- A six-pole plug brings 80 V DC at 8 A, 24 V DC, earth and a thermistor's signal to a converter's circuit board. We need the set of six contact pins for the board's header.
- Datum: the middle of the row of board holes, on the board's top face. The holes are 1.6 mm wide at 5.08 mm pitch, in a board 1.6 mm thick.
- The plastic housing grips each pin in a 0.98 mm square hole, centred 3.9 mm up. The hole runs through a wall from 1.8 to 0.8 mm in front of the row. Behind the wall is a pocket, open to the rear and below.
- The plug enters level through a mouth 10 mm in front of the row. Its contacts take 1 mm square pins.
- An earthed plate lies 10 mm below the board.
- Surroundings: up to 40 °C, no fan.
- Yearly need: 1,000 sets, or 6,000 pins.

The plug comes in level and the board's holes run down, so each pin is an L. I bend it from 1 mm square brass wire and tin it for soldering.

At 8 A a pin about 16 mm long has roughly 1 milliohm and loses 8² x 0.001 = 0.06 W, so brass conducts well enough.

The wire is 0.02 mm larger than the housing's hole and holds by that grip. The finished L slides in from behind, through the open pocket. Its inside bend radius is 0.25 mm. Above 0.3 mm the curve would begin inside the housing's wall, and the pin couldn't seat.

The front end stops 0.7 mm inside the mouth, so a flat object laid across it doesn't touch live metal. That leaves 7.5 mm of pin in front of the wall for the plug. A 0.25 mm chamfer guides the tip into housing and plug.

The tail stands 1.4 mm out below the board for its solder joint, and stays 8.6 mm from the earthed plate.

The model, in build123d:

```python
"""Supply header pins."""

from build123d import *

TAIL = 3  # leads end this far below the board's top
HEADER_PITCH = 5.08
HEADER_ROW = 10
HEADER_PIN = 1
HEADER_PIN_Z = 3.9
HEADER_PIN_BACK = 0.7
SUPPLY_POLES = 6


def row(count, pitch):
    return [(k - (count - 1) / 2) * pitch for k in range(count)]


def bent_tab(radius, thickness, length):
    """Section of a strip that leaves the origin along +x and turns square toward -y."""
    with BuildSketch() as tab:
        with Locations((0, -radius)):
            Circle(radius + thickness)
            Circle(radius, mode=Mode.SUBTRACT)
            Rectangle(radius + thickness, radius + thickness, align=Align.MIN, mode=Mode.INTERSECT)
        with Locations((radius, -radius)):
            Rectangle(thickness, length, align=(Align.MIN, Align.MAX))
    return tab.sketch


poles = SUPPLY_POLES

radius, level = HEADER_PIN / 4, HEADER_PIN_Z - HEADER_PIN / 2
knee = -HEADER_PIN / 2 - radius
with BuildPart() as pins:
    with BuildSketch(*[Plane.XZ.offset(y) for y in row(poles, HEADER_PITCH)]):
        with Locations((knee, level)):
            add(bent_tab(radius, HEADER_PIN, level - radius + TAIL))
            Rectangle(HEADER_ROW - HEADER_PIN_BACK + knee, HEADER_PIN, align=(Align.MAX, Align.MIN))
    extrude(amount=HEADER_PIN / 2, both=True)
    chamfer(pins.edges().group_by(Axis.X)[0], HEADER_PIN / 4)

result = pins.part
```
